The link between a welding robot's shoulder and elbow joins two reducer outputs whose parallel axes are 580 mm apart. With y along the shoulder axis from the robot's middle plane, the shoulder output faces y = −67 mm, 128 mm across with eight M10 threads on a 100 mm circle, and the elbow output faces y = −54 mm, 94 mm across with eight M8 on 70 mm; a 36 mm cable sleeve must run protected from one joint to the other, and 20 mm stop pins are pressed in, one 128 mm from the shoulder's axis and two 99 mm from the elbow's. Peak moments are 1,500 N m at the shoulder and 610 N m at the elbow, the load hangs in the middle plane and twists the link with about 45 N m, and bending matters more than weight. A sheet cover closes the sleeve's run with four M5 screws, and two more hold a saddle for the welding cables on it. Under the cover four push-in cable ties hold the sleeve, each in a 6 mm hole. At each reducer a 40 × 2 mm O-ring seals the joint face, the old grease leaves through an M10 × 1 plug on the axis, and a 5 mm hole in the hub's rim takes a gauge pin that sets the joint's zero.

Because bending matters most, I take ductile iron: at 170 GPa it bends 2.4 times less than aluminium of the same section. A sand casting gives the channel, ribs and hubs in one piece.

The outer side is an open channel that holds the sleeve. An 8 mm web forms its floor, and zigzag ribs behind the web brace it against twist. The body narrows from 162 mm near the shoulder to 96 mm at the waist. Beside the elbow the rear wall is cut down to let the sleeve swing. There the moment is about 740 N m, and 740,000 × 54 / 2.3 × 10⁶ mm⁴ gives under 20 MPa.

The hub plates are 18 and 14 mm thick, with recesses for the screw heads and 4 mm deep pilots. Both joint faces are milled in one set-up, which keeps the axes parallel. Bosses give each stop pin a 30 mm deep seat.

The model, in CadQuery:

```python
"""Lower arm."""

import math
import cadquery as cq

PITCH = {3: 0.5, 4: 0.7, 5: 0.8, 6: 1.0, 8: 1.25, 10: 1.5, 12: 1.75, 16: 2}
CLEAR = {3: 3.4, 4: 4.5, 5: 5.5, 6: 6.6, 8: 9, 10: 11, 12: 13.5, 16: 17.5}
GRIP = 0.025  # of a bearing or pin in its seat, taken off the bore
LEAD = 0.5  # lead-in chamfer
STOCK = 3  # left on a casting's faces for the mill
DRAFT = 1.5
O_CORD = 2
O_DEPTH = 1.6
PLUG_M = 10
ARM_LENGTH = 580


def circle(pcd, count, start=0, centre=(0, 0)):
    """Evenly spaced spots on a pitch circle."""
    return [polar(pcd / 2, start + 360 * k / count, centre) for k in range(count)]


def polar(r, angle, centre=(0, 0)):
    return (centre[0] + r * math.cos(math.radians(angle)), centre[1] + r * math.sin(math.radians(angle)))


def shifted(spots, by):
    return [(c[0] + by[0], c[1] + by[1], *c[2:]) for c in spots]


def swung(spots, angle):
    return [(*polar(math.hypot(*c[:2]), math.degrees(math.atan2(c[1], c[0])) + angle), *c[2:]) for c in spots]


def rect(a0, a1, b0, b1, r=0):
    return [(a0, b0, r), (a1, b0, r), (a1, b1, r), (a0, b1, r)]


RV60N = dict(out=128, out_m=10, outs=circle(100, 8, 22.5))
RV25N = dict(out=94, out_m=8, outs=circle(70, 8, 22.5))
STOP_D = 20
STOP_DEPTH = 30
SHOULDER_OUT = -67
ARM_ROWS = [(-20, 80, -68, -97), (20, 81, -68, -116), (62, 74, -68, -153), (100, 66, -69, -161), (200, 57, -73, -161), (330, 51, -75, -161),
            (440, 48, -73, -161), (490, 48, -68, -158), (530, 51, -59, -130), (560, 55, -55, -108), (590, 55, -55, -97)]  # z, half width, inner y, outer y
ARM_PARTING, ARM_FACE, ARM_WALL, ARM_WEB = -90, -158, 8, (-87, -95)
SHOULDER_HUB_R, ELBOW_HUB_R, HUB_FACE, SHOULDER_WEB, ELBOW_WEB, HUB_PILOT = 99, 70, -103, -85, -68, 4
ARM_RIBS = [(-50, 150), (48, 220), (-45, 290), (43, 360), (-42, 430), (42, 470)]  # zigzag on the inner side
ARM_TIES = [(-18, 220), (18, 290), (-18, 360), (18, 420)]
SADDLE_Z = 286
SADDLE_TURN = 27
SADDLE_HALF = 40
ARM_COVER_SCREWS, SADDLE_SCREWS = [(-52, 92), (36, 116), (-33, 474), (33, 474)], circle(2 * SADDLE_HALF, 2, SADDLE_TURN, (0, SADDLE_Z))
ARM_STOPS, STOP_FACE = [polar(128, 71), *((x, ARM_LENGTH - 95) for x in (-28, 28))], -63  # the shoulder's pin, and the elbow's two
ARM_RELIEF = [(-175, 485), (-111, 497, 10), (-109, 570), (-175, 570)]  # the channel's rear wall lets the cable sleeve by as the elbow folds back
CARRIER_RING = 40
ELBOW_OUT = -54
ZERO_D, ZERO_HOLES = 5, [(-SHOULDER_HUB_R, -92, (-76, 0)), (ELBOW_HUB_R, 63, (-60, ARM_LENGTH))]


def outline(plane, corners):
    """A closed wire on a workplane through (a, b, corner radius) corners."""
    spots = [(cq.Vector(*c[:2]), c[2] if len(c) > 2 else 0) for c in corners]
    ends = []
    for (before, _), (here, r), (after, _) in zip(spots[-1:] + spots, spots, spots[1:] + spots[:1]):
        u, v = (before - here).normalized(), (after - here).normalized()
        half = u.getAngle(v) / 2
        run = r / math.tan(half) if r else 0
        ends.append((here + u * run, here + (u + v).normalized() * (r / math.sin(half) - r) if r else None, here + v * run))
    path = plane.moveTo(ends[0][0].x, ends[0][0].y)
    for (_, middle, b), following in zip(ends, ends[1:] + ends[:1]):
        if middle is not None:
            path = path.threePointArc(middle, b)
        if (following[0] - b).Length > 1e-5:
            path = path.lineTo(following[0].x, following[0].y)
    return path.close()


def block(corners, start, end, draft=0):
    """A block extruded along y, which narrows by its draft from start to end."""
    return outline(cq.Workplane("XZ", origin=(0, start, 0)), corners).extrude(start - end, taper=draft)


def lofted(sections):
    """A loft through (z, corners) sections."""
    wires = [outline(cq.Workplane("XY", origin=(0, 0, z)), corners).val() for z, corners in sections]
    return cq.Workplane(obj=cq.Solid.makeLoft(wires))


def turned(profile, spots=((0, 0),), axis="y"):
    """A profile of (radius, place, corner radius) revolved about each spot."""
    plane = {"x": "YX", "y": "XY"}[axis]
    shape = outline(cq.Workplane(plane), profile).revolve(360, (0, 0), (0, 1)).val()
    places = [(0, a, b) if axis == "x" else (a, 0, b) for a, b in spots]
    return cq.Workplane("XY").newObject([shape.moved(cq.Location(cq.Vector(*place))) for place in places])


def boss(d, start, end, spots=((0, 0),), edge=2):
    """A cast boss of diameter d at its end, drafted and rounded."""
    root = d / 2 + abs(end - start) * math.tan(math.radians(DRAFT + 0.5))
    return turned([(0, start), (root, start), (d / 2, end, edge), (0, end)], spots)


def holes(d, start, end, spots=((0, 0),)):
    return turned([(0, start), (d / 2, start), (d / 2, end), (0, end)], spots)


def seat(d, mouth, end, spots=((0, 0),)):
    """A bore for a pilot or a bearing, with its lead-in."""
    lead = math.copysign(LEAD, end - mouth)
    return turned([(0, mouth), (d / 2 + LEAD, mouth), (d / 2, mouth + lead), (d / 2, end), (0, end)], spots)


def tapped(m, mouth, end, spots=((0, 0),)):
    """Blind threads, drilled three pitches deeper."""
    way, core = math.copysign(1, end - mouth), round(m - PITCH[m] + 0.001, 1) / 2
    floor = end + way * 3 * PITCH[m]
    return turned([(0, mouth), (m / 2, mouth), (m / 2, end), (core, end), (core, floor), (0, floor + way * core * math.tan(math.radians(20)))], spots)


def pin_holes(axis, d, mouth, end, spots=((0, 0),)):
    """Blind and reamed; they end in the drill's point."""
    way = math.copysign(1, end - mouth)
    return turned([(0, mouth - 2 * way), (d / 2, mouth - 2 * way), (d / 2, end), (0, end + way * d / 2 * math.tan(math.radians(31)))], spots, axis)


def eased(rows, count):
    """Rows at even steps on smooth curves that never overshoot the given ones."""
    rates = [[(v - u) / (b[0] - a[0]) for u, v in zip(a, b)] for a, b in zip(rows, rows[1:])]
    slopes = [rates[0], *([2 * p * q / (p + q) if p * q > 0 else 0 for p, q in zip(a, b)] for a, b in zip(rates, rates[1:])), rates[-1]]
    out = []
    for i in range(count):
        s = rows[0][0] + (rows[-1][0] - rows[0][0]) * i / (count - 1)
        k = max(j for j in range(len(rows) - 1) if rows[j][0] <= s + 1e-9)
        h = rows[k + 1][0] - rows[k][0]
        t = (s - rows[k][0]) / h
        out.append([(1 + 2 * t) * (1 - t) ** 2 * a + t * (1 - t) ** 2 * h * p + t * t * (3 - 2 * t) * b + t * t * (t - 1) * h * q
                    for a, b, p, q in zip(rows[k], rows[k + 1], slopes[k], slopes[k + 1])])
    return out


def lean(height):
    """How far a cast wall leans in over that height."""
    return abs(height) * math.tan(math.radians(DRAFT))


def arm_section(half, inner, outer):
    below, above = half - lean(ARM_PARTING - inner), half - lean(outer - ARM_PARTING)
    return [(half, ARM_PARTING), (below, inner, 7), (-below, inner, 7), (-half, ARM_PARTING), (-above, outer, min(6, (ARM_PARTING - outer) * 0.8)), (above, outer, min(6, (ARM_PARTING - outer) * 0.8))]


def arm_body():
    body = lofted([(z, arm_section(half, inner, outer)) for z, half, inner, outer in eased(ARM_ROWS, 42)])
    for z, r, face in ((0, SHOULDER_HUB_R, SHOULDER_OUT), (ARM_LENGTH, ELBOW_HUB_R, ELBOW_OUT)):
        body = body.union(turned([(0, face + HUB_PILOT + STOCK), (r - 0.6, face + HUB_PILOT + STOCK), (r + 0.2, ARM_PARTING), (r - 9, HUB_FACE, 8), (0, HUB_FACE)], [(0, z)]))
    # the harness channel on the outer side, with the lugs of its cover
    channel = lofted([(z, [(half - ARM_WALL - 2.5, ARM_WEB[1], 5), (-half + ARM_WALL + 2.5, ARM_WEB[1], 5), (-half + ARM_WALL, -170), (half - ARM_WALL, -170)])
                      for z, half in eased([(-30, 64), (25, 72), (62, 70), *(r[:2] for r in ARM_ROWS[3:8]), (530, 49), (595, 50)], 30)])
    for x, z in ARM_COVER_SCREWS + SADDLE_SCREWS:
        channel = channel.cut(block(shifted(swung(rect(-9.5, 40, -9.5, 9.5, 9), 90 - math.copysign(90, x)), (x, z)), ARM_WEB[1] + 2, ARM_FACE - 14, DRAFT))
    body = body.cut(channel)
    # ribbed pockets on the inner side
    for a, b, c in zip(ARM_RIBS, ARM_RIBS[1:], ARM_RIBS[2:]):
        pocket = block([(a[0] * 0.86, a[1] + 13, 5), (b[0] * 0.68, b[1], 5), (c[0] * 0.86, c[1] - 13, 5)], -64, ARM_WEB[0], DRAFT)
        body = body.cut(pocket.faces("<Y").edges().fillet(3))
    for end in (STOP_FACE + 2, STOP_FACE - STOP_DEPTH - 5):
        body = body.union(boss(37, ARM_PARTING, end, ARM_STOPS, edge=1.5))
    return body.cut(outline(cq.Workplane("YZ", origin=(-65, 0, 0)), ARM_RELIEF).extrude(35))


def arm_core():
    """The recesses round the screws of both hubs."""
    shoulder, elbow = (
        turned([(0, web - STOCK), (r, web - STOCK, 4), (r + 1.5, -135), (0, -135)], [(0, z)])
        for z, r, web in ((0, 64, SHOULDER_WEB), (ARM_LENGTH, 47, ELBOW_WEB))
    )
    return shoulder.add(elbow)


arm = (
    arm_body()
    .cut(arm_core())
    .cut(block(rect(-120, 120, 0, ARM_LENGTH), -170, ARM_FACE))
    .cut(tapped(5, ARM_FACE, ARM_FACE + 12, ARM_COVER_SCREWS + SADDLE_SCREWS))
    .cut(holes(6, *ARM_WEB, ARM_TIES))
)
for z, r, unit, face, web, recess in ((0, SHOULDER_HUB_R, RV60N, SHOULDER_OUT, SHOULDER_WEB, 120), (ARM_LENGTH, ELBOW_HUB_R, RV25N, ELBOW_OUT, ELBOW_WEB, 86)):
    arm = (
        arm.cut(holes(2 * r + 4, face + HUB_PILOT, face + 12, [(0, z)]))
        .cut(seat(unit["out"], face + HUB_PILOT, face, [(0, z)]))
        .cut(holes(CARRIER_RING + 2 * O_CORD, face, face - O_DEPTH, [(0, z)]))
        .cut(holes(recess, web, web - 8, [(0, z)]))
        .cut(holes(CLEAR[unit["out_m"]], face, web, shifted(unit["outs"], (0, z))))
        .cut(holes(PLUG_M, face, web, [(0, z)]))  # the old grease leaves here
    )
arm = arm.cut(holes(40, STOP_FACE, STOP_FACE + 5, ARM_STOPS))
arm = arm.cut(seat(STOP_D - GRIP, STOP_FACE, STOP_FACE - STOP_DEPTH, ARM_STOPS))
for mouth, end, at in ZERO_HOLES:
    arm = arm.cut(pin_holes("x", ZERO_D, mouth, end, [at]))

result = arm
```
